A sheet cover keeps chips and coolant off a saw's hydraulic unit. The cover itself is one folded sheet, 1.5 mm thick, that forms the top and the outer end. This part closes its front, and a second one its rear.

Measure out from the wall of the saw's base and up from the cover's lower edge. The cover reaches 338 mm out and 242 mm up, and its top bends down into the outer end with an outside radius of 3 mm.

Cables run along the wall and pass through both sides, and two oil hoses pass through the front one. They need a clear space from the wall to 36 mm out, between heights of 119 and 233 mm. No line comes into its two outer corners, which may be rounded by 7 mm. A rubber strip will line the opening and takes 2 mm off each edge. For service the cover is drawn straight away from the wall while the lines stay in place.

800 a year.

The side has to close the cover's end, yet let go of the cables when the cover is pulled off. So its opening is a notch that runs out to the wall edge; a closed window would trap every line.

- **Outline:** 338 x 242 mm, with a 3 mm radius at the outer top corner to follow the cover's bend.
- **Notch:** 38 mm deep and 118 mm high, from 117 to 235 mm up. That is the space the lines need, plus 2 mm for the rubber at each edge. Its inner corners have a 9 mm radius that the strip can follow.
- **Strip above the notch:** only 7 mm high, but the cover's top is welded along it and holds it straight.
- **Sheet:** DC01, 1.5 mm like the cover, so the thin edges weld evenly. It is laser-cut and stays flat, so one shape fits front and rear. It is painted with the cover.

The part in FreeCAD (millimetres):

```python
"""Pump cover side. The base's wall is at x = -648, with outward toward -x, and the cover's lower edge is at z = 211."""

import FreeCAD as App
import Part
from FreeCAD import Vector

BASE_X = (-648, 752)
HOUSE_X = (-986, BASE_X[0])
HOUSE_Z = (211, 453)
SHEET = 1.5
ENTRY_X = -668
ENTRY_SIZE = (36, 112)
NOTCH_X, NOTCH_Z = ENTRY_X - ENTRY_SIZE[0] / 2, (328, 446)  # in the pump cover's sides


def slab(x, z):
    """A sheet over the spans x and z."""
    return Part.makeBox(x[1] - x[0], SHEET, z[1] - z[0], Vector(x[0], 0, z[0]))


def cable_notch():
    notch = slab((NOTCH_X, HOUSE_X[1] + 20), NOTCH_Z)
    corners = [e for e in notch.Edges if abs(e.Length - SHEET) < 1e-6]
    return notch.makeFillet(9, corners)


piece = slab(HOUSE_X, HOUSE_Z)
top_corner = Vector(HOUSE_X[0], SHEET / 2, HOUSE_Z[1])
piece = piece.makeFillet(2 * SHEET, [e for e in piece.Edges if e.CenterOfMass.distanceToPoint(top_corner) < 1e-6])
piece = piece.cut(cable_notch())

result = piece
Part.show(result)
```
